Two equal gears in a robot's wrist stand 78 mm apart and must turn the same way at the same speed. Design the gear between them.

Zero is the housing's face, measured outward to the cover:
- Both neighbours: 26 teeth, module 1.5, 20°, from 1 to 15.5 mm
- Fixed pin: Ø10, midway between them, with a drawn-cup needle bearing, 14 outside and 15 long
- Thrust washers: Ø24 × 1, one on the housing's face, one under the cover, whose inner face is at 22.5 mm. Leave about 0.3 mm of end float.
- The cover's room is an oblong over all three gears; its straight sides pass 24 mm from the pin.

Torque reaches 11 N m at up to 3,300 rpm, in both directions, in grease. 1,000 a year.

Centres 39 mm apart at module 1.5 fix 26 teeth, with a Ø42 tip that clears the cover by 3 mm.

An idler's teeth are bent both ways in every turn. The force is 11 / 0.0195 = 560 N, or about 75 MPa at the root over the 14.5 mm in contact. Case-hardened 16MnCr5 takes that with ease. Both meshes push the same way, so the needles carry 1.1 kN.

The gear is 20.2 mm wide, more than its neighbours, because it must reach from one washer to the other with 0.3 mm of float. Carrying the teeth right across saves separate hubs: a plain ring is turned from Ø45 bar and hobbed in one pass.

The 13.98 mm bore grips the needle cup, which sits 2.6 mm inside each face and so cannot rub on the washers.

CAD program (CadQuery, mm):

```python
"""Idler gear. Z runs outward along the pin, and the housing's face is at z = 64."""

import math
import cadquery as cq

PILOT_PLAY = 0.04
LIGHT_PRESS = 0.02
BACKLASH = 0.03  # off each gear's teeth; their flanks are honed after hardening


def polar(r, angle):
    return r * math.cos(math.radians(angle)), r * math.sin(math.radians(angle))


def half_tooth(module, teeth, r):
    """Half the angle that a 20 degree involute tooth fills at radius r, in degrees."""
    pitch_r = module * teeth / 2
    involute = lambda at: math.tan(a := math.acos(min(pitch_r * math.cos(math.radians(20)) / at, 1))) - a
    return math.degrees((math.pi * module / 2 - BACKLASH) / (2 * pitch_r) + involute(pitch_r) - involute(r))


def tooth_outline(module, teeth, plane):
    """A spur gear's outline, its teeth drawn on past the blank's rim; one tooth stands on +X."""
    pitch_r = module * teeth / 2
    root, tip = pitch_r - 1.25 * module, pitch_r + 1.1 * module
    foot = max(root, pitch_r * math.cos(math.radians(20)))

    def at(r, side, n):
        return polar(r, n * 360 / teeth + side * half_tooth(module, teeth, r))

    outline = plane.moveTo(*at(root, -1, 0))
    for k in range(teeth):
        if foot > root:
            outline = outline.lineTo(*at(foot, -1, k))
        outline = (
            outline.threePointArc(at(pitch_r, -1, k), at(tip, -1, k))
            .lineTo(*at(tip, 1, k))
            .threePointArc(at(pitch_r, 1, k), at(foot, 1, k))
        )
        if foot > root:
            outline = outline.lineTo(*at(root, 1, k))
        outline = outline.lineTo(*at(root, -1, k + 1))
    return outline.close()


CHEEK_FACE_Y = 64
SIDE_COVER_ROOM = (24, 22.5)
THRUST_WASHER = (10 + PILOT_PLAY, 24, 1)
IDLER_FLOAT = 0.3
MODULE, TEETH = 1.5, 26
Z0 = CHEEK_FACE_Y + THRUST_WASHER[2]
Z1 = CHEEK_FACE_Y + SIDE_COVER_ROOM[1] - THRUST_WASHER[2] - IDLER_FLOAT

base = cq.Workplane("XY", origin=(0, 0, Z0))

# the blank, with a lead-in on each edge of its rim and bore
blank = (
    base.circle(MODULE * (TEETH + 2) / 2)
    .circle((14 - LIGHT_PRESS) / 2)
    .extrude(Z1 - Z0)
    .faces("|Z")
    .edges()
    .chamfer(0.4)
)

result = blank.intersect(tooth_outline(MODULE, TEETH, base).extrude(Z1 - Z0))
```
